An end cover has to finish off the far end of a slim slider and hide its bearing bracket. Measured outwards from the base's end face, the bracket's plate is 5 mm thick and lies 2 mm inside the outline, but only 1.4 mm just above a height of 20.5, with its lower edge at 2.3; two screw heads of 5.5 mm at (±20.5, 8.5) reach 8 mm out, and two bosses with M2.5 threads at (±16, 25) end at 7.5 mm; positions are across and up from the base's underside. The outline to match is 52 mm wide up to a height of 20.5, then steps in to ±25.4 and curves through ±25.3 at 29 to ±23.8 at 40. The slider stands on a flat plate at height 0, indoors, and is shipped by courier. Quantity is 6,000 a year.

Nothing bears on this cover but knocks and fingers, so it is a thin ABS shell, moulded and parted at its rim. The screw heads reach 8 mm; with 1.3 mm of air and a 1.7 mm wall the cover is 11 mm deep. The wall leaves 0.3 mm to the bracket's plate at the rim. The screws centre the cover, as their 2.7 mm holes leave only 0.1 mm of play all round.

The sides repeat the step at 20.5 mm, so the seam between base and side covers runs on along them and fades out in the rounded front edge. Just above the step the wall is down to 1.1 mm. The bottom edge is at 0.3 mm, clear of the machine's plate. The front edge is rounded to 4.5 mm.

Each screw sits in a well 5.6 mm wide and 2 mm deep, so a 1.4 mm button head stays below the surface. The 1.5 mm floor under it rests on the metal boss. ABS creeps under a tight screw, so the torque is only 0.08 N m.

CAD program (CadQuery, mm):

```python
"""Front cover.

x runs outwards, and x = 520 is the base's end face, where the rim lies; y is across and z up from the base's underside."""

import math
import cadquery as cq

BASE_L, BASE_W, BASE_H = 520, 52, 20.5
CLEAR = {2: 2.2, 2.5: 2.7, 3: 3.4}
TOP_Z = 40
COVER_FOOT_Y, COVER_BELLY, COVER_TOP_Y = 25.4, (25.3, 29), 23.8
MOTOR_FOOT_Z = 0.3
WELL_D = 5.6
WELL_DEPTH = 2
WELL_FLOOR = 1.5
WELL_BOSS_D = 8.4
FRONT_L, FRONT_WALL, FRONT_R, FRONT_DRAFT = 11, 1.7, 5, 1.5  # wall
FRONT_SCREWS = ((-16, 25), (16, 25))


def tan(degrees):
    return math.tan(math.radians(degrees))


def drafted(outline, length, draft):
    """A prism along x from a closed outline, narrowing with a positive draft."""
    end = outline.offset2D(-length * tan(draft), "intersection")[0].moved(cq.Location((length, 0, 0)))
    return cq.Workplane(obj=cq.Solid.makeLoft([outline, end]))


def boss(x, spots, d, height, draft=0):
    """Round bosses, or cored holes, that run from x to the rear and narrow on the way."""
    places = [(z, y) for y, z in spots]
    return cq.Workplane("ZY", origin=(x, 0, 0)).pushPoints(places).circle(d / 2).extrude(height, taper=draft)


def screw_wells(body, end, spots):
    """Sunk seats for a cover's screws, in its end wall at x = end."""
    return (
        body.union(boss(end - WELL_FLOOR / 2, spots, WELL_BOSS_D, WELL_DEPTH + WELL_FLOOR / 2, 2))
        .cut(boss(end, spots, WELL_D, WELL_DEPTH, 2))
        .cut(boss(end - WELL_DEPTH, spots, CLEAR[2.5], WELL_FLOOR))
    )


def front_outline(x, inset=0):
    """The section of the far end, before its sides are stepped in."""
    foot, waist, top = (BASE_W / 2 - inset, MOTOR_FOOT_Z + inset), (BASE_W / 2 - inset, BASE_H), (COVER_TOP_Y - 0.85 * inset, TOP_Z - inset)
    # the side's arc leaves the waist upright
    dy, dz = waist[0] - top[0], top[1] - waist[1]
    radius = (dy**2 + dz**2) / (2 * dy)
    half = math.atan2(dy, dz)
    middle = (waist[0] - radius * (1 - math.cos(half)), waist[1] + radius * math.sin(half))
    outline = (
        cq.Workplane("YZ", origin=(x, 0, 0))
        .moveTo(-foot[0], foot[1])
        .lineTo(*foot)
        .lineTo(*waist)
        .threePointArc(middle, top)
        .lineTo(-top[0], top[1])
        .threePointArc((-middle[0], middle[1]), (-waist[0], waist[1]))
        .close()
    )
    return outline.val().fillet2D(max(FRONT_R - inset, 1), outline.vertices("<Z or >Z").vals())


def front_body(wall):
    body = drafted(front_outline(BASE_L, wall), FRONT_L - wall, FRONT_DRAFT)
    return body.faces(">X").edges().fillet(FRONT_R - 0.5 - wall)


cover = front_body(0).cut(front_body(FRONT_WALL))

# the base's shoulder runs on along the cover
shoulder = (
    cq.Workplane("YZ", origin=(BASE_L, 0, 0))
    .moveTo(COVER_FOOT_Y, BASE_H)
    .lineTo(BASE_W, BASE_H)
    .lineTo(BASE_W, TOP_Z)
    .lineTo(COVER_TOP_Y, TOP_Z)
    .threePointArc(COVER_BELLY, (COVER_FOOT_Y, BASE_H))
    .close()
)
step = drafted(shoulder.val(), FRONT_L, -FRONT_DRAFT)
cover = cover.cut(step).cut(step.mirror("XZ"))

cover = screw_wells(cover, BASE_L + FRONT_L, FRONT_SCREWS)

result = cover
```
